If a gripper finger folds too far, its fingertip must land on something softer than metal before the finger's linkage binds. This bumper sits across the finger's first link, on a flat rib 8 mm wide and 36 mm long, 50 mm from the elbow. M2 threads lie 2 mm below the rib's face, 11 mm either side of its middle, and are 6 mm deep. The fingertip is 20 mm wide and centred on the rib. It should first touch 12 to 13 mm above the face. The elbow's motor can press it down with 0.6 N m, which is 12 N at that distance. It works indoors, and four are needed a year.

Polycarbonate is tough and gives a little, so it takes the blow without marking the fingertip. At four a year it is milled from plate: first the outline lying flat, then the holes with the piece stood up.

It covers the rib, 36 × 8 mm. Its top slopes from 8 mm at one end to 14 mm at the other. The fingertip's edge, 10 mm from the middle, meets it at 8 + 6 × 28 / 36 = 12.7 mm.

Two M2 × 10 screws stand in 5.2 mm counterbores, so their heads lie well below the surface that is struck. That leaves 1.4 mm of wall on either side and 3 mm of plastic under each head. Washers spread the pressure. The screws go in dry and at low torque, since threadlocker would craze the plastic. A nylon patch on their threads keeps them from working loose.

CAD program (CadQuery, mm):

```python
"""Elbow bumper. Catches the fingertip when the elbow folds too far, before the finger's linkage binds."""

import cadquery as cq

CLEAR = {1.6: 1.8, 2: 2.2, 2.5: 2.7, 3: 3.4, 4: 4.5, 5: 5.5}
LINK_IN, LINK_T = 14, 4  # middle of the rib to the link's side walls, and their thickness; together half the rib's length
LINK_OUT = LINK_IN + LINK_T
POST_Z = 11
BUMPER_H, BUMPER_T = (8, 14), 8  # height at the -Y end and at the +Y end; thickness
BUMPER_FOOT, BUMPER_BORE = 3, 5.2  # under each screw's washer, and the counterbore

BUMPER_SCREWS = [(0, y) for y in (-POST_Z, POST_Z)]

low, high = BUMPER_H
bumper = (
    cq.Workplane("YZ")
    .polyline([(-LINK_OUT, 0), (LINK_OUT, 0), (LINK_OUT, high), (-LINK_OUT, low)])
    .close()
    .extrude(BUMPER_T / 2, both=True)
    .faces(">Z")
    .edges("|X")
    .fillet(1)
)
bumper = (
    bumper.copyWorkplane(cq.Workplane("XY", origin=(0, 0, BUMPER_FOOT)))
    .pushPoints(BUMPER_SCREWS)
    .hole(CLEAR[2])
    .pushPoints(BUMPER_SCREWS)
    .circle(BUMPER_BORE / 2)
    .cutBlind(high)
)

result = bumper
```
